Job: join shaft, magnet ring and propeller of a flooded outer-rotor motor. Lengths from the propeller's seat, toward the motor.
- Shaft: knurled 4.25 from -4 to 4.5, then 3.95; a 6 mm head lies beyond -4.
- Thrust washer: 8 across, seated at 5.15.
- Steel ring: bore 32.8, outside 35.8, starting at 6.3.
- Twelve magnets: 25° arcs, radius 14.9 to 16.4, starting at 9.3, evenly spaced.
- Stator: 28.7 across, ending at 6.4; the bearing's 9.5 flange ends at 5.65.
- Propeller: M3 screws at radius 9.5, 0° and 180°, reaching 4 in; hollow spigots 5.75 across, 2 long, at 90° and 270°; centring ribs on a 35.56 circle near 6.
- 0.36 N m; 30 N toward the motor, 25 N away.
- Sea water: the metals must not touch one another.
- 10,000 a year.

Keeping ring, shaft and screws apart rules out a metal plate. PPS-GF40 insulates them, stays stiff in water and can be moulded straight round the finished shaft, so the ring's seat runs true to the journal.

The plate is a shallow cup with a 2 mm floor. A spigot 3 mm high centres the ring, with 0.06 mm all round for glue. Its end is the ledge on which the magnets stand.

Twelve fingers, 1.15 mm wide and 5 long, rise between the magnets. They space them and back up the glue: 0.36 N m over twelve magnets is only about 2 N each.

The central hub reaches up to the washer and takes the thrust ahead. Two 8 mm bosses have 4 mm holes, 5 deep, for threaded inserts. Two 6 mm holes take the propeller's spigots and let water through.

The model, in build123d:

```python
"""Rotor end plate. The propeller's seat lies at z = 21, and the motor toward +z."""

import functools
from math import radians, tan
from build123d import *

DRAFT = 0.8
FLOOR = 2
DRIVE_CIRCLE_R = 9.5
TUBE_END_Z = 27.4
INSERT_D = 4
INSERT_LENGTH = 5
LAMINATION = 0.35
LAMINATIONS = 40
STACK_TOP_Z = 44.8
STACK = LAMINATIONS * LAMINATION
STACK_Z = STACK_TOP_Z - STACK / 2
MAGNETS = 12
MAGNET_THICK = 1.5
MAGNET_LENGTH = 15
MAGNET_SKIN = 0.1
RING_BORE = 32.8
RING_LAP = 3
RING_GLUE = 0.06
PLATE_Z, PLATE_D, PLATE_VENT, PLATE_BOSS_D, PLATE_HUB_D, PLATE_HUB_DROP = 21, 35.4, 6, 8, 8.6, 4
FINGER_WIDTH, FINGER_LENGTH = 1.15, 5  # they space the magnets and take their torque
SHAFT_D = 3.95
SHAFT_SEAT_D = 4.25
SHAFT_SEAT_LENGTH = 8.5
CHAMFER = 0.3
BUSH_FLANGE = 0.75
WASHER = 0.5
MAGNET_Z, MAGNET_R = STACK_Z - MAGNET_LENGTH / 2, RING_BORE / 2 - MAGNET_THICK
RING_Z = MAGNET_Z - RING_LAP
ROTOR_BORE_R = MAGNET_R - MAGNET_SKIN
LOWER_WASHER_Z = TUBE_END_Z - BUSH_FLANGE - WASHER
SHAFT_Z = PLATE_Z - PLATE_HUB_DROP


def lean(length, angle=DRAFT):
    return length * tan(radians(angle))


def turned(*outline):
    """A body of revolution about z from its (radius, z) corners."""
    with BuildPart() as body:
        with BuildSketch(Plane.XZ):
            Polygon(*outline, align=None)
        revolve(axis=Axis.Z)
    return body.part


def post(d, z0, z1, draft=DRAFT):
    """A round post or core pin, d across at z0, that narrows toward z1; a negative draft widens it."""
    return turned((0, z0), (d / 2, z0), (d / 2 - lean(abs(z1 - z0), draft), z1), (0, z1))


def magnet_fingers():
    with BuildPart() as fingers:
        with BuildSketch(Plane.XY.offset(MAGNET_Z)):
            with PolarLocations(MAGNET_R, MAGNETS, start_angle=180 / MAGNETS):
                Rectangle(MAGNET_THICK - 0.15, FINGER_WIDTH, align=(Align.MIN, Align.CENTER))
        extrude(amount=FINGER_LENGTH, taper=DRAFT)
    return fingers.part


@functools.cache
def make_end_plate():
    """A cup moulded round the shaft's knurl: a spigot for the flux ring, a ledge and fingers for the magnets, two bosses for the propeller's screws."""
    r, spigot, hub, bore, floor = PLATE_D / 2, RING_BORE / 2 - RING_GLUE, PLATE_HUB_D / 2, SHAFT_SEAT_D / 2, PLATE_Z + FLOOR
    foot_r, seat_end = r - lean(RING_Z - PLATE_Z), SHAFT_Z + SHAFT_SEAT_LENGTH
    with BuildPart() as plate:
        add(turned((bore, SHAFT_Z), (hub - lean(PLATE_HUB_DROP), SHAFT_Z), (hub, PLATE_Z - CHAMFER), (hub + CHAMFER, PLATE_Z), (foot_r - 0.5, PLATE_Z), (foot_r, PLATE_Z + 0.5),
                   (r, RING_Z), (spigot, RING_Z), (spigot, MAGNET_Z - CHAMFER), (spigot - CHAMFER / 4, MAGNET_Z), (ROTOR_BORE_R, MAGNET_Z),
                   (ROTOR_BORE_R - lean(MAGNET_Z - floor), floor + 0.5), (ROTOR_BORE_R - 0.6, floor), (hub + 0.5, floor), (hub + lean(3), floor + 0.5), (hub, LOWER_WASHER_Z),
                   (SHAFT_D / 2, LOWER_WASHER_Z), (SHAFT_D / 2, seat_end), (bore, seat_end - CHAMFER)))
        add(magnet_fingers())
        with PolarLocations(DRIVE_CIRCLE_R, 2):
            add(post(PLATE_BOSS_D, floor, PLATE_Z + INSERT_LENGTH))
            add(post(INSERT_D, PLATE_Z, PLATE_Z + INSERT_LENGTH, 0), mode=Mode.SUBTRACT)
        with PolarLocations(DRIVE_CIRCLE_R, 2, start_angle=90):
            add(post(PLATE_VENT, PLATE_Z, floor, 0), mode=Mode.SUBTRACT)
    return plate.part


result = make_end_plate()
```
